- Sealed housing for a two-motor drive board, inside a field robot's wheel pod that lets water in.
- Datum: centre of its footprint on the pod's 8 mm aluminium plate; x along the pod, y up, z off the plate.
- Plate: M4 countersunk screws come through at (±84, ±25). It takes the heat.
- Board: 158 x 64 x 1.6, M3 holes at (±25, ±22) and (±75, ±22). Two power chips under it at (±50, -4), 3.5 high, lose 5.5 W each through soft pads 14 x 8 of 6 W/mK, to be squeezed to 1.5.
- Cable sockets at z = 14: upward M15 x 1, M17 x 1, M15 x 1 at x = -50, 0, 50; downward M17 x 1 at x = 0. They seal on flat faces.
- Room: x ±93, beyond which M8 nuts stand on the plate, y -51 to 47.5, z to 31 including a lid and seal of 4.6.
- IP65; 100 a year.

Heat and sealing decide this part. It is milled from one piece of 6061, so the metal under the chips is solid down to the plate and no seam can leak. For 100 a year that needs no die.

The board rests on ledges at z = 9, and the floor under the chips is 4 mm thick. The 5 mm between them is the chip's 3.5 plus the pad's 1.5. Through such a pad at 6 W/mK, 5.5 W costs about 12 K.

Three bays of 42 mm, at the sockets' 50 mm pitch, leave 8 mm ribs between them. The ribs carry the board's inner screws.

The walls are 8 mm thick, which takes the sockets' threads, ten M3 lid screws and a wide seal face. At 25 mm depth an M17 hole at z = 14 leaves 2.5 mm below the rim, and lid and seal still fit the room. The 6.5 mm inside corners allow a stout cutter. The mounting threads are blind, so no water follows the screws.

The model, in CadQuery:

```python
"""Drive tray. z = 0 lies on the main plate, which takes its heat; the board rests on the ribs, with its power chips on the floors of the outer bays"""

import cadquery as cq


def pair(x, y):
    return [(-x, y), (x, y)]


def four(x, y):
    return pair(x, -y) + pair(x, y)


PITCH = {3: 0.5, 4: 0.7, 5: 0.8, 6: 1, 8: 1.25, 10: 1.5}  # ISO 261 coarse
BRIDGE, GAP_PAD, PAD_SQUEEZE = (15.9, 11, 3.5), (14, 8, 2), 0.5  # a drive's power chip, and the soft pad between its slug and the metal
BRIDGE_GAP = BRIDGE[2] + GAP_PAD[2] - PAD_SQUEEZE
POWER_THREAD = 17
WHEEL_THREAD = 15
TRAY_L, TRAY_H, TRAY_DEPTH, TRAY_WALL, TRAY_FLOOR, TRAY_CORNER = 176, 94, 25, 8, 4, 6.5  # sealed tray of a pod's two wheel drives
TRAY_LEDGE = TRAY_FLOOR + BRIDGE_GAP
TRAY_BAY = 42
TRAY_PITCH = 50
TRAY_PLUG_Z = 14
TRAY_LID_SCREWS = four(TRAY_PITCH / 2, (TRAY_H - TRAY_WALL) / 2) + four(1.5 * TRAY_PITCH, (TRAY_H - TRAY_WALL) / 2) + pair((TRAY_L - TRAY_WALL) / 2, 0)
TRAY_MOUNTS = four((TRAY_L - TRAY_WALL) / 2, 25)
WHEEL_DRIVE_SCREWS = four(TRAY_PITCH / 2, 22) + four(1.5 * TRAY_PITCH, 22)


def top(z):
    """A face that looks along +z."""
    return cq.Workplane("XY", origin=(0, 0, z))


def under(z):
    """A face that looks along -z; y changes its sign on it."""
    return cq.Workplane(cq.Plane((0, 0, z), (1, 0, 0), (0, 0, -1)))


def holes(body, face, spots, diameter, depth):
    return body.copyWorkplane(face).pushPoints(spots).hole(diameter, depth)


def tapped(body, face, spots, size, depth):
    """Blind threads, drilled three pitches deeper."""
    drill = round(size - PITCH[size] + 0.01, 1)
    return body.copyWorkplane(face).pushPoints(spots).cboreHole(drill, size, depth, depth + 3 * PITCH[size])


def tray_wall(way):
    """The tray's upper (1) or lower (-1) wall, seen from outside, at the height of its sockets."""
    return cq.Workplane(cq.Plane((0, way * TRAY_H / 2, TRAY_PLUG_Z), (1, 0, 0), (0, way, 0)))


cavity = (
    top(TRAY_LEDGE)
    .rect(TRAY_L - 2 * TRAY_WALL, TRAY_H - 2 * TRAY_WALL)
    .extrude(TRAY_DEPTH)
    .edges("|Z")
    .fillet(TRAY_CORNER)
)
bays = (
    top(TRAY_FLOOR)
    .rarray(TRAY_PITCH, 1, 3, 1)
    .rect(TRAY_BAY, TRAY_H - 2 * TRAY_WALL)
    .extrude(TRAY_LEDGE)
    .edges("|Z")
    .fillet(TRAY_CORNER)
)

part = (
    top(0)
    .rect(TRAY_L, TRAY_H)
    .extrude(TRAY_DEPTH)
    .edges("|Z")
    .fillet(TRAY_CORNER)
    .cut(cavity)
    .cut(bays)
)
part = tapped(part, top(TRAY_LEDGE), WHEEL_DRIVE_SCREWS, 3, 5.2)
part = tapped(part, top(TRAY_DEPTH), TRAY_LID_SCREWS, 3, 8.5)
part = tapped(part, under(0), TRAY_MOUNTS, 4, 9.5)
part = holes(part, tray_wall(1), pair(TRAY_PITCH, 0), WHEEL_THREAD, TRAY_WALL)
for way in (-1, 1):
    part = holes(part, tray_wall(way), [(0, 0)], POWER_THREAD, TRAY_WALL)

result = part
```
